In our feed gearbox a stack of disc springs clamps a bronze wheel on its shaft as an overload clutch. A ring is needed between springs and wheel; 150 a year.

Datum is the wheel's end face, 34 mm across, which the ring rubs on. The shaft is 19.95 mm. A 6 mm grooved pin, about 6.3 mm across its ridges, stands out of it to a radius of 12.5 mm, centred 4.5 mm from the datum, and must turn the ring while letting it slide. The first spring is 40 mm across, bears on its outer edge with 5.8 kN, and starts 10 mm from the datum.

Watch the worm that drives the wheel. It is 65 mm over its threads and crosses at right angles, with its axis 50 mm from the shaft's axis and 12.5 mm behind the datum. The ring passes on about 8 N m when the clutch slips, in oil.

The spring wants a wide ring and the worm wants a narrow one. At the datum the worm's threads come within 20 mm of the shaft's axis, so a 42 mm ring would foul them. Four millimetres further on they are 22 mm away. I therefore make the ring 35 mm across for the first 4 mm, just over the wheel's face, and 42 mm for the remaining 6, where it supports the whole edge of the 40 mm spring and clears the worm by 1 mm.

A 6.5 mm keyway runs right through the 20.1 mm bore. A plain 6 mm one would be 0.3 mm too narrow for the pin's ridges. This one has 0.2 mm of play on them and slides over the pin, which takes the torque, so none of it reaches the springs or their nut. As the faces wear, the ring can follow.

It is C45, turned and broached, then hardened and ground on the friction face, because the bronze should wear and not the ring.

The part in FreeCAD (millimetres):

```python
"""Pressure ring. Its friction face, the datum, lies at z = 97.5, and the face under the springs at z = 107.5."""

import math
import FreeCAD as App
import Part
from FreeCAD import Vector


def steps(z, *rows):
    """One side of a turned piece, from z on: (diameter, to z), or (diameter, diameter, to z) for a taper."""
    points = []
    for *d, end in rows:
        points += [p for p in ((d[0] / 2, z), (d[-1] / 2, end)) if p not in points]
        z = end
    return points


def profile(outside, inside=None, edge=0.5):
    """The half section (r, z) of a turned piece, with its square outer edges chamfered."""
    ring = outside + (inside or [(0, outside[0][1]), (0, outside[-1][1])])[::-1]
    points = []
    for k, p in enumerate(ring):
        before, after = ring[k - 1], ring[(k + 1) % len(ring)]
        a = Vector(before[0] - p[0], before[1] - p[1], 0)
        b = Vector(after[0] - p[0], after[1] - p[1], 0)
        square = p[0] > 0 and abs(a.dot(b)) < 1e-6 and b.cross(a).z > 0
        if square and edge and min(a.Length, b.Length) > 2.2 * edge:
            points += [(round(p[0] + v.x / v.Length * edge, 4), round(p[1] + v.y / v.Length * edge, 4)) for v in (a, b)]
        else:
            points.append(p)
    return points


def half_section(points):
    return Part.Face(Part.makePolygon([Vector(r, 0, z) for r, z in points + points[:1]]))


KEY_DEPTH = {6: (3.5, 2.8), 8: (4, 3.3), 10: (5, 3.3)}  # DIN 6885: in shaft and hub, by the key's width


def keyway(width, bore, depths=KEY_DEPTH, side=1):
    """A keyway on the +X side of a bore, or on the -X side."""
    reach = bore / 2 + depths[width][1]
    return Part.makeBox(reach, width, 1000, Vector(0 if side > 0 else -reach, -width / 2, -500))


SPINDLE_AT = (83, 18)
SPINDLE_R = math.hypot(*SPINDLE_AT)
CLUTCH_BORE = 20
CLUTCH_HUB = (round(SPINDLE_R) - 12.5, round(SPINDLE_R) + 12.5)
CLUTCH_FACE_D = 34
PRESSURE_T = 10
DISC_SPRING = (40, 20.4, 2.25, 0.3)
DISC_Z = CLUTCH_HUB[1] + PRESSURE_T
CLUTCH_PIN = (6, 8)
CLUTCH_SLOT = 6.5  # the keyway's width: the grooved pin is 6.3 across its ridges, and the ring slides on it
PRESSURE_RING = profile(steps(CLUTCH_HUB[1], (CLUTCH_FACE_D + 1, CLUTCH_HUB[1] + 4), (DISC_SPRING[0] + 2, DISC_Z)), steps(CLUTCH_HUB[1], (CLUTCH_BORE + 0.1, DISC_Z)))

ring = half_section(PRESSURE_RING).revolve(Vector(0, 0, 0), Vector(0, 0, 1), 360)
ring = ring.cut(keyway(CLUTCH_SLOT, CLUTCH_BORE, {CLUTCH_SLOT: KEY_DEPTH[CLUTCH_PIN[0]]}))

result = ring
Part.show(result)
```
